- Locks a vise's swivelling body to its fixed base; two work on opposite sides.
- Datum: bench top and swivel axis.
- Base lip: underside 19.5 mm up, from radius 50 to a wall at 55.5. It has 120 radial notches, 90 degrees and 1.5 mm deep, out to radius 53.4.
- Body: a 99.7 mm spigot, its underside at 20.5 mm. A slot 24.2 mm wide crosses it, with its roof at 25 mm.
- An M10 carriage bolt at radius 43.5 lifts the piece. Neck 10 mm square and 6 mm long; head 24 mm wide and 5 mm high, underneath.
- Bolt pull 2.25 kN; each piece resists 50 N m about the swivel axis.
- One turn of the nut, 1.5 mm, must free it. However far the nut is slackened, it must rise again without jamming.
- 40,000 a year, hidden among dirt.

Friction alone won't hold 50 N m at this bolt pull, so the pad carries five pointed teeth with 45 degree flanks. They enter every second notch. Tips of only 0.25 mm radius seldom stand crest on crest. The body of the pad stays 0.3 mm under the lip, which leaves room for dirt.

A tongue 24 mm wide stands in the spigot's slot and keeps the pad square. Its heel bears on the slot's roof, inboard of the bolt, so the bolt's pull is shared between heel and teeth.

The shoe is 11.5 mm thick for the sake of a slack nut. The bolt's head then meets the bench after a drop of 2.7 mm, while 1.8 mm of tongue is still in the slot, so the pad can't skew.

Five teeth are as many as rise within the slot's width. Two more would lie beyond it and pass the spigot's rim with only 0.06 mm to spare, but the bolt's play in the 11 mm square and in the body's 10.5 mm hole lets the pad sit 0.75 mm further in. Their tips would then strike the spigot's underside 0.4 mm short of home, and the bolt would no longer clamp the body to the base. Five are enough: 50 N m loads each with only about 190 N.

Teeth, tongue and the 11 mm square hole all lie along one direction without undercuts. The pad is pressed and sintered complete, then blackened.

CAD program (CadQuery, mm):

```python
"""Lock pad. Drawn about the swivel's axis, z = 0 under the base's lip. Its tongue stands in the spigot's slot and bears there with its heel."""

import math
import cadquery as cq

SPIGOT_H = 5
GUIDE_W, GUIDE_H = 24.2, 4.5  # a slot across the spigot keeps both lock pads square
BASE_BORE = 100
LIP_T = 6
TEETH, TOOTH_DEPTH, TOOTH_R = 120, 1.5, 53.4  # 90 degree notches, wider than their pitch, so that they meet in sharp crests
LOCK_Y = 43.5
SHOE_T, SHOE_R, SHOE_Y, SHOE_L = 11.5, 54.5, 26, 42  # a slack bolt's head stands on the bench before the tongue leaves its slot
SHOE_TEETH, SHOE_TIP_R, SHOE_GAP = 5, 0.25, 0.3  # pointed teeth for every second notch, as many as rise within the slot's width; the gap under the lip leaves room for dirt
TONGUE_W, TONGUE_END, TONGUE_DROP, HEEL_W = GUIDE_W - 0.2, 46, 0.8, 4
LOCK_SQUARE = 11

step, half, inner = 2 * 360 / TEETH, TOOTH_DEPTH + SHOE_GAP, BASE_BORE / 2
heel, slope = LIP_T - SPIGOT_H + GUIDE_H, half * math.tan(math.radians(10))

tooth_ends = (  # its ends are drafted
    cq.Workplane("XZ")
    .polyline([(inner - slope, -SHOE_GAP), (TOOTH_R + slope, -SHOE_GAP), (TOOTH_R, TOOTH_DEPTH), (inner, TOOTH_DEPTH)])
    .close()
    .extrude(2 * half, both=True)
)
tooth = (
    cq.Workplane("YZ")
    .polyline([(-half, -SHOE_GAP), (half, -SHOE_GAP), (0, TOOTH_DEPTH)])
    .close()
    .extrude(SHOE_R)
    .edges(">Z")
    .fillet(SHOE_TIP_R)
    .intersect(tooth_ends)
)

shoe_block = (
    cq.Workplane("XY", origin=(0, SHOE_Y, -SHOE_GAP))
    .rect(SHOE_L, SHOE_R, centered=(True, False))
    .extrude(-SHOE_T)
)
pad = (
    cq.Workplane("XY", origin=(0, 0, -SHOE_GAP))
    .circle(SHOE_R)
    .extrude(-SHOE_T)
    .intersect(shoe_block)
    .edges("|Z")
    .fillet(3)
)

tongue = (
    cq.Workplane("YZ")
    .polyline([
        (SHOE_Y, -SHOE_GAP),
        (TONGUE_END, -SHOE_GAP),
        (TONGUE_END, heel - TONGUE_DROP),
        (SHOE_Y + HEEL_W, heel),
        (SHOE_Y, heel),
    ])
    .close()
    .extrude(TONGUE_W / 2, both=True)
)
pad = pad.union(tongue)

for i in range(SHOE_TEETH):
    angle = 90 + step * (i - (SHOE_TEETH - 1) / 2)
    pad = pad.union(tooth.rotate((0, 0, 0), (0, 0, 1), angle))

lock_hole = (
    cq.Workplane("XY", origin=(0, LOCK_Y, 0))
    .box(LOCK_SQUARE, LOCK_SQUARE, 4 * SHOE_T)
    .edges("|Z")
    .fillet(0.5)
)
result = pad.cut(lock_hole)
```
